We need the lid over the dust bin and the power switch of a robot vacuum, 200,000 a year. Measure from the hinge axis: x forward, z up, y from the centreline.

The top cover has a recess for it, with its deck at z 2 and its outer skin at z 5. The recess runs to x 128.3 and y ±96.3, with front corners of radius 24.3. A finger dish 36 wide starts under the front edge, at x 118.5. Along the hinge the deck is slotted from x −6 to 5.5.

Two 3 mm steel pins on the axis, knurled at their inner ends, run in the cover from y ±97 outward and must be fixed in the lid. The cover holds 6 × 1.5 mm magnets sunk in its deck at x 90, y ±90.5, to keep the lid shut.

The lid opens 100°, until its top meets the slot's rear edge at x −6, z 5. There it must take a careless 10 N push at the front edge. It is a visible surface and must resist flame.

The lid is a 3 mm plate that fills the recess flush, with 0.3 mm of gap. ABS V0 takes a polished surface and resists flame; injection moulding forms the hinge in the same shot, with a side core for each pin's bore.

The rear edge is rounded to 5 mm about the hinge axis, so it turns in the slot without lifting. At each end a 7 mm knuckle, 9 mm long, holds a pin in a 2.95 mm bore 7 mm deep. That is a press fit for the pin's knurled end.

The open stop is the hard case. A 10 N push at 128 mm acts against a lever of 6 mm, which makes 213 N on the slot's edge. Two ribs, 1.5 mm thick and 176 mm long, run either side of the axis and spread that load between the knuckles.

Two 6.2 mm pockets, 1.6 mm deep, take magnets opposite those in the cover and leave 1.4 mm of skin above them.

The part in CadQuery (millimetres):

```python
"""Lid. The origin is on the floor under the robot's centre; the hinge axis runs along Y at x -82, z 74."""

import cadquery as cq

SIDES = (1, -1)  # left, right
ROOF = 3
DRAFT = 0.6
HEIGHT = 79
SEAM = 69.5
CEILING = HEIGHT - ROOF
LID_X = 46
LID_Y = 96
HINGE_X = -82
HINGE_Z = 74
LID_MAGNET = (8, 90.5)
MAGNET_D = 6
MAGNET_H = 1.5


def both(*points):
    return [(x, side * y) for x, y in points for side in SIDES]


bead, knuckle = HEIGHT - HINGE_Z, 9

lid = (
    cq.Workplane("XY", origin=(HINGE_X, 0, CEILING))
    .box(LID_X - HINGE_X, 2 * LID_Y, ROOF, centered=(False, True, False))
    .edges("|Z and >X")
    .fillet(24)
)

rear_edge = (
    cq.Workplane("XZ", origin=(HINGE_X, 0, HINGE_Z))
    .circle(bead)
    .extrude(LID_Y, both=True)
    .intersect(
        cq.Workplane("XY", origin=(HINGE_X - 9, 0, CEILING))
        .box(18, 2 * LID_Y + 2, ROOF + 1, centered=(True, True, False))
    )
)
lid = lid.union(rear_edge)

# ribs that spread the load of the stop
ribs = (
    cq.Workplane("XY", origin=(HINGE_X, 0, CEILING))
    .pushPoints([(-2.3, 0), (2.3, 0)])
    .rect(1.5, 2 * (LID_Y - knuckle + 1))
    .extrude(HINGE_Z - 1.7 - CEILING, taper=DRAFT)
)
lid = lid.union(ribs)

for side in SIDES:
    middle = side * (LID_Y - knuckle / 2)
    block = (
        cq.Workplane("XY", origin=(HINGE_X, middle, CEILING))
        .rect(12, knuckle)
        .extrude(SEAM - CEILING, taper=1)
    )
    barrel = (
        cq.Workplane("XZ", origin=(HINGE_X, middle, HINGE_Z))
        .moveTo(-3.5, CEILING - HINGE_Z)
        .lineTo(-3.5, 0)
        .threePointArc((0, -3.5), (3.5, 0))
        .lineTo(3.5, CEILING - HINGE_Z)
        .close()
        .extrude(knuckle / 2, both=True)
        .intersect(block)
    )
    pin = (
        cq.Workplane("XZ", origin=(HINGE_X, side * LID_Y, HINGE_Z))
        .circle(2.95 / 2)
        .extrude(side * 7)
    )
    lid = lid.union(barrel).cut(pin)

magnets = (
    cq.Workplane("XY", origin=(0, 0, CEILING))
    .pushPoints(both(LID_MAGNET))
    .circle((MAGNET_D + 0.2) / 2)
    .extrude(MAGNET_H + 0.1)
)

result = lid.cut(magnets)
```
